Where a patient's hip leans against a walking machine, a rubber pad covers the joint's metal plate. It is firm and has holes in it. Design the soft layer that goes over it.

- Rubber pad: flat, upright face. From the hip axis it reaches 29 mm forward, 69 back, and 27 up and down, with 9 mm corner radii.
- Its openings: 28 mm across at the hip axis, and three of 12 mm behind it. Nuts and screw heads lie below the surface there and must not be felt.
- Load: the pelvis leans with about 100 N at each step.
- At most 8 mm may be added towards the patient on each side.
- Worn over clothing; must be easy to replace.
- Ten a year.

The layer copies the rubber pad's outline, 98 × 54 mm with 9 mm corners, so no hard edge shows round it. It has no holes of its own: it bridges the openings, and the patient feels one closed surface.

The area is about 5,200 mm². Spread evenly, 100 N is 19 kPa. That would press soft upholstery foam, which gives 40% at 3 to 5 kPa, nearly flat. So I take a firmer closed-cell foam, EVA or neoprene, that needs 35 to 60 kPa to give by a quarter. I make it 5 mm thick, inside the 8 mm allowed, and over 3.7 mm of that is left under load; the rubber below already keeps the hip off the metal.

It is cut from flat sheet. A plain sheet would drop off the upright rubber, so it is fitted with thin double-sided tape, stuck round the openings, with the tape's permanent side on the foam and its removable side on the rubber; with 0.2 mm of tape it adds 5.2 mm. A worn one is peeled off, tape and all, and a new one stuck on. The outline is the same end for end, so the same piece, with its tape on, fits either hip.

The model, in build123d:

```python
"""Side cushion. Closed-cell foam, EVA or neoprene, 35 to 60 kPa at a quarter's squeeze; double-sided tape holds it on the rubber pad."""

from build123d import *

CHEEK_R = 24
HIP_CHEEK_L = 66
SIDE_CUSHION_T = 5


def outline(corners, radius, mode=Mode.ADD):
    """A polygon, anticlockwise, with every corner rounded."""
    with BuildSketch() as shape:
        Polygon(*corners, align=None)
        fillet(shape.vertices(), radius)
    add(shape.sketch, mode=mode)


def hip_cheek_outline(grow=0):
    front, rear, half = -CHEEK_R - 2 - grow, HIP_CHEEK_L + grow, CHEEK_R + grow
    outline([(front, -half), (rear, -half), (rear, half), (front, half)], 6 + grow)


with BuildPart() as p:
    with BuildSketch():
        hip_cheek_outline(3)
    extrude(amount=SIDE_CUSHION_T)

result = p.part
```
